Four posts in the base of a mobile indoor robot carry its whole upper body, and this is one of them.
- It holds two level plates 128 mm apart, face to face.
- The lower plate is 4 mm steel, with a 9 mm hole on the post's axis that is open from below.
- The upper plate is 3 mm aluminium with a 9 mm hole on the same axis. An M8 stud on the piece above comes down through it and projects 14 mm. The post must hold this stud and clamp the plate.
- Load: 350 N downward, and 30 N sideways at the upper end.
- A fitter must be able to keep it from turning with an open spanner.
- Dry indoor use. 600 a year.

The post is a spacer with a thread at each end, so I saw it from hexagon bar, face it to 128 mm and tap both ends. Hexagon stock brings the spanner's flats with it, which round bar would need milled.

The bar is 17 mm across flats and leaves 4.5 mm beside an M8 thread. Held only at its foot, it sees 30 N x 128 mm = 3.8 N m, about 8 MPa at the tapped section. Aluminium 6061-T6 bears that easily and weighs a third of steel.

Both threads are M8 and 20 mm deep. The upper takes the 14 mm stud with room to spare, and the lower takes a 20 mm screw that comes 16 mm through the steel plate. As both ends are alike, the post can't be fitted upside down.

The part in build123d (millimetres):

```python
"""Base post."""

from build123d import *

CHASSIS_Z = 120
CHASSIS_T = 4
COVER_Z = 252
POST_AF = 17
CHASSIS_TOP = CHASSIS_Z + CHASSIS_T
DOWN = (Align.CENTER, Align.CENTER, Align.MAX)
FLIP = Rot(180, 0, 0)
PITCH = {3: 0.5, 4: 0.7, 5: 0.8, 6: 1, 8: 1.25}


def bore(d, depth):
    Cylinder(d / 2, depth, align=DOWN, mode=Mode.SUBTRACT)


def blind_taps(d, depth, places):
    """Metric threads, drilled three pitches deeper."""
    core, deep = round(d - PITCH[d] + 0.01, 1), depth + 3 * PITCH[d]
    with Locations(*places):
        bore(d, depth)
        bore(core, deep)
        with Locations((0, 0, -deep)):
            Cone(0, core / 2, 0.3 * core, align=DOWN, mode=Mode.SUBTRACT)


BASE_POST_L = COVER_Z - CHASSIS_TOP
POST_TAP = (8, 20)

with BuildPart() as post:
    with BuildSketch():
        RegularPolygon(POST_AF / 2, 6, major_radius=False)
    extrude(amount=BASE_POST_L)
    blind_taps(*POST_TAP, [Pos(0, 0, BASE_POST_L), FLIP])

result = post.part
```
